Each corner post of a tool trolley is an open fold of 1.21 mm sheet, and this piece closes its foot and locates it on the floor sheet before joining. Take the point where the post's two outside faces would meet as datum: the front face runs 59.5 mm and ends in a 60 mm return parallel to the trolley's end; the end face runs 60.5 mm and ends in an 11 mm lip turned inward; the outside corner radius is 35 mm. The floor sheet stops 19.5 mm short of the end face and 5 mm short of the front face, the end panel's foot ledge starts 62.3 mm back from the front face, and a nut 11 mm across stands 50.5 mm from the end face and 21 mm from the front. It carries no working load; 12,000 a year serve left and right corners.

A flat plate does both jobs, closing the hole beyond the floor sheet and giving the post something to drop over.

It is laser cut from 0.76 mm DC01 and coated with the body. The outline follows the inside of the post with a 0.3 mm gap, close enough to locate it and loose enough to assemble by hand. That makes it about 56.5 x 60.5 mm, with a 33.5 mm radius inside the rounded corner and a notch round the lip. The notch's inner corner has a radius of only 0.3 mm, which gives the square corner of the lip its 0.3 mm there too; the 1.2 mm radius of the plate's other small corners would overlap it by 0.07 mm.

A 12 mm hole clears the nut. It leaves only 1.5 mm of metal beside the return, which is acceptable in a plate that carries no load.

Being flat, the same piece turned over fits the opposite hand, so one blank covers all corners.

The part in CadQuery (millimetres):

```python
"""Corner filler. Lies on the floor sheet, over a castor nut, and locates its post.

The origin is where the post's two outside faces would meet, on top of the floor sheet;
+X points out through the end face, +Y out through the front face.
"""

import cadquery as cq

THIN = 0.76
STOUT = 1.21
LENGTH = 635
DEPTH = 390
OVERHANG = 4
END_X, FACE_Y = LENGTH / 2 - OVERHANG, DEPTH / 2 - OVERHANG
CORNER_R = 35
WINDOW_X = 254
PANEL_W = 261
PANEL_SIDE = 11
FILLER_GAP = 0.3  # round the plate that closes the foot of each post
CASTOR_X = 233
CASTOR_Y = 140
CASTOR_HOLES = (60, 60)
NUT_CLEAR = 12
POST_X, POST_Y = WINDOW_X - END_X, PANEL_W / 2 - FACE_Y
NUT_INSET = FACE_Y - CASTOR_Y - CASTOR_HOLES[1] / 2

inset, lip, ledge = STOUT + FILLER_GAP, -PANEL_SIDE - FILLER_GAP, POST_Y - 2 * THIN
notch = cq.NearestToPointSelector((lip, POST_Y + inset, THIN / 2))  # its inner corner, round the square corner of the post's lip
plate = (
    cq.Workplane("XY")
    .polyline([(-inset, -inset), (POST_X + inset, -inset), (POST_X + inset, ledge), (lip, ledge), (lip, POST_Y + inset),
               (-inset, POST_Y + inset)])
    .close()
    .extrude(THIN)
    .edges(cq.StringSyntaxSelector("|Z and (not >(1,1,0))") - notch).fillet(1.2)
    .edges("|Z and >(1,1,0)").fillet(CORNER_R - inset)
    .edges(notch).fillet(FILLER_GAP)
)
nut = (
    cq.Workplane("XY")
    .center(CASTOR_X + CASTOR_HOLES[0] / 2 - END_X, -NUT_INSET)
    .circle(NUT_CLEAR / 2)
    .extrude(THIN)
)

result = plate.cut(nut)
```
